A passenger cart slides on its own drawbar. Two guides, 280 mm apart on the cart's cross beams, carry the bar. Design one guide for both places.

- The bar is 25 mm square aluminium tube. Its centre runs 23 mm above the beam's top.
- A 5 mm cross pin, 35 mm long, sits level at the bar's mid-height and must pass through the guide.
- The beam has two M4 clearance holes, 23 mm to either side of the bar's centre, open from below.
- A coil spring of 42 mm outside diameter pushes on one guide's face with up to 80 N.
- Side load from the bar: up to 150 N.
- A seat begins 35 mm from the bar's centre.
- No lubrication; it must slide without jamming.
- Two guides a year.

Dry sliding on aluminium points to acetal. Two pieces a year do not justify a mould, so it is milled from 16 mm plate.

The square way is 25.4 mm, which leaves 0.2 mm on each side. Its corners are relieved with 4.4 mm holes, so a round cutter can make it and the tube's edges do not bind. These holes and the pin's slot leave 12.3 mm of each side wall's height to bear on the bar. At 150 N the side pressure is 150 / (12.3 x 16) = 0.76 MPa, which is still low for acetal.

A level slot of 40 x 7 mm crosses the way and lets the pin through. The block is 56 mm wide and 45 mm high. That backs the 42 mm spring all round, except at the slot's two ends, and stays 7 mm clear of the seat.

Two M4 threads, 12 mm deep, enter the foot from below, outside the way. The spring's 80 N acts 23 mm above the foot. Levered over half the thickness, 8 mm, it pulls each screw with about 115 N.

CAD program (CadQuery, mm):

```python
"""Guide for the drawbar, here called the tongue. Its notches let the bar's cross pin through.

Drawn about the bar's centre: Y is up, Z runs along the bar, and the foot stands on the beam at y = -23.
"""

import cadquery as cq

LARGE = 25
PITCH = {3: 0.5, 4: 0.7, 5: 0.8, 6: 1, 8: 1.25, 10: 1.5}
DRAWBAR_PIN = (5, 35)
TONGUE_Z = 278
TONGUE_GUIDE = (56, 45, 16)
TONGUE_GUIDE_SCREW = 23
FLOOR_Z = 230  # underside of the cross beams
FLOOR_TOP = FLOOR_Z + LARGE


def tapped(plane, points, size, depth):
    """A blind thread, drilled three pitches deeper."""
    thread = plane.pushPoints(points).circle(size / 2).extrude(-depth)
    core = plane.pushPoints(points).circle((size - PITCH[size]) / 2).extrude(-(depth + 3 * PITCH[size]))
    return thread.union(core)


def tube_way(body, size, play):
    """The square hole in which a tube slides, with its corners relieved."""
    spacing = size + play - 2 * 1.2
    return (
        body.moveTo(0, 0)
        .rect(size + play, size + play)
        .cutThruAll()
        .rarray(spacing, spacing, 2, 2)
        .circle(4.4 / 2)
        .cutThruAll()
    )


(width, height, thickness), foot = TONGUE_GUIDE, FLOOR_TOP - TONGUE_Z
guide = (
    cq.Workplane("XY")
    .box(width, height, thickness)
    .translate((0, foot + height / 2, 0))
    .edges("|Z")
    .fillet(1)
    .faces(">Z")
    .workplane(origin=(0, 0, 0))
)
guide = tube_way(guide, LARGE, 0.4)
guide = guide.moveTo(0, 0).slot2D(DRAWBAR_PIN[1] + 5, DRAWBAR_PIN[0] + 2).cutThruAll()

underside = cq.Workplane("XZ", origin=(0, foot, 0))
screws = [(-TONGUE_GUIDE_SCREW, 0), (TONGUE_GUIDE_SCREW, 0)]
guide = guide.cut(tapped(underside, screws, 4, 12))

result = guide
```
